A drone's arm folds by hand about an upright pin. Two of these, one above and one below, guide the arm's eye and give the friction that keeps a folded arm in place. With twelve in each craft, we need 3,600 a year.

Measured from the eye's middle plane and the pin's axis:
- The pin is 5.97 mm in diameter. The aluminium eye is 15 mm high, with a 6.3 mm hole and an outer radius of 6.3 mm.
- The eye sits in a slot 18.1 mm high, whose flat floor is 6.5 mm from the pin's axis.
- The cheeks above and below have 8 mm bores, and their outer faces are at ±14.9 mm.
- Disc springs press on a hard ring, 12 × 6 mm, at +16 mm; a washer answers at −16 mm. The force is 1.1 kN and must reach the eye, not the cheeks.
- Only the eye may turn.
- Dust, and mist from crop sprays.

The spring force has to pass through this piece and rub on the eye, so it is a flanged bush in phosphor bronze, which runs well on anodised aluminium and resists the mist.

The barrel is 7.96 mm in diameter and slides in the cheek's 8 mm bore. The bush is 8.5 mm long in all, from the eye's face at 7.5 mm to the spring seat at 16 mm. Its end therefore stands 1.1 mm out of the cheek, and the ring presses on the bush alone.

The flange is 1.5 mm thick, in a gap of 1.55 mm, and 15.5 mm across, so it covers the whole eye. Pressure there is about 1,100 N / 94 mm² = 12 MPa. A flat 6.4 mm from the axis lies 0.1 mm off the slot's floor and stops the bush from turning.

It is turned, reamed to 6 mm and parted in one chucking; only the flat is milled.

CAD program (build123d, mm):

```python
"""Fold bush. The springs squeeze the eye between two of these. Only the eye turns: springs, shims and pin stand still.
The origin is on the pin's axis, in the face that rubs on the eye, 7.5 mm from the eye's middle plane; z points away from the eye, and -x to the slot's floor."""

import math
from build123d import *

PIN_D = 6
SLOT_FLOOR = 6.5
EYE_W = 15
PIN_L = 40
CHEEK_BORE = 8
FOLD_FLANGE_D, FOLD_FLANGE_T, FOLD_FLAT = 15.5, 1.5, SLOT_FLOOR - 0.1  # the flat lies 0.1 off the slot's floor, so that the bush can't turn
FOLD_PAIRS = 4
FOLD_PAIR_H = 1.5
FOLD_SHIM = (12, PIN_D, 1)  # a hard ring at each end of the pairs of disc springs


def cos(angle):
    return math.cos(math.radians(angle))


def tan(angle):
    return math.tan(math.radians(angle))


def corners(points):
    """Each corner of a closed polygon with the unit vectors of the sides that reach it and leave it."""
    spots = [Vector(p[0], p[1]) for p in points]
    return [(b, (b - a).normalized(), (c - b).normalized()) for a, b, c in zip(spots[-1:] + spots, spots, spots[1:] + spots)]


def outline(points, plane=Plane.XY):
    """A face from corners (x, y), or (x, y, radius) where they are rounded."""
    ends = []
    for point, (b, u, v) in zip(points, corners(points)):
        radius, turn = (*point, 0)[2], u.get_angle(v)
        run = radius * tan(turn / 2)
        ends.append((b - u * run, b + (v - u).normalized() * radius * (1 / cos(turn / 2) - 1), b + v * run) if radius else (b,))
    edges = []
    for here, then in zip(ends, ends[1:] + ends):
        if len(here) == 3:
            edges.append(Edge.make_three_point_arc(*here))
        if (then[0] - here[-1]).length > 1e-6:
            edges.append(Edge.make_line(here[-1], then[0]))
    face = Face(Wire(edges))
    return plane * (face if face.normal_at().Z > 0 else -face)


def section(points):
    """Half a turned section, from (diameter, z) corners."""
    return outline([(d / 2, *rest) for d, *rest in points], Plane.XZ)


FOLD_STACK = FOLD_PAIRS * FOLD_PAIR_H + 2 * FOLD_SHIM[2]
FOLD_BUSH_D, FOLD_BUSH_L = CHEEK_BORE - 0.04, (PIN_L - FOLD_STACK - EYE_W) / 2
FOLD_BUSH_OUTSIDE = [(FOLD_BUSH_D - 0.6, FOLD_BUSH_L), (FOLD_BUSH_D, FOLD_BUSH_L - 0.3), (FOLD_BUSH_D, FOLD_FLANGE_T), (FOLD_FLANGE_D, FOLD_FLANGE_T), (FOLD_FLANGE_D, 0)]

with BuildPart() as bush:
    revolve(section([(PIN_D, FOLD_BUSH_L), *FOLD_BUSH_OUTSIDE, (PIN_D, 0)]), Axis.Z)
    split(bisect_by=Plane.YZ.offset(-FOLD_FLAT))

result = bush.part
```
